- Seals the foot of a camera turret to the flat deck of an outdoor robot.
- Foot: an aluminium flange, 142 mm in diameter and about 4 mm thick, flat below.
- Deck: 3 mm aluminium sheet, with a 50 mm cable hole on the turret's axis.
- Six M4 screws on a radius of 65.5 mm hold the foot down. They have O-rings under their heads, and their nuts in the deck are open to the hull.
- Three screw heads stand out under the foot within 21 mm of the axis, and hang into the cable hole.
- The turret should stand firm: it weighs 1.5 kg and gets knocked.
- Rain and sun for years, -10 to 40 °C; rarely taken apart.
- 40 a year.

Two stiff flat faces with close screws need little thickness, and thin rubber lets the turret rock less. I take EPDM sheet, 1 mm thick, which stands sun and rain. It settles to about 0.85 mm when the screws are tight.

The outside is the flange's 142 mm. Inside I stop at 113 mm and don't cover the whole foot. The screws then press a ring 14.5 mm wide that lies under them, and none of their force is lost on rubber near the middle, where the deck would only bow away. The screw heads by the cable hole stay clear too.

The six holes are 4.5 mm. They leave 3.2 mm of rubber toward the edge and nearly 7 mm toward the cable hole, so there is a closed band on both sides of every screw. The outer one must seal too, as water that passed it would run down a screw's thread into the hull. It lies close by the screws, where the rubber is pressed hardest. The gasket is cut flat in one piece.

CAD program (CadQuery, mm):

```python
"""Turret gasket."""

import cadquery as cq

CLEAR = {2.5: 2.9, 3: 3.4, 4: 4.5, 5: 5.5, 6: 6.6, 8: 9, 10: 11}  # clearance holes
SEAL_T = 1
FOOT_BORE = 113
FLANGE_D = 142
FLANGE_SCREW_R = 65.5
FLANGE_SCREWS = 6

gasket = (
    cq.Workplane("XY")
    .circle(FLANGE_D / 2)
    .circle(FOOT_BORE / 2)
    .polarArray(FLANGE_SCREW_R, 0, 360, FLANGE_SCREWS)
    .circle(CLEAR[4] / 2)
    .extrude(SEAL_T)
)

result = gasket
```
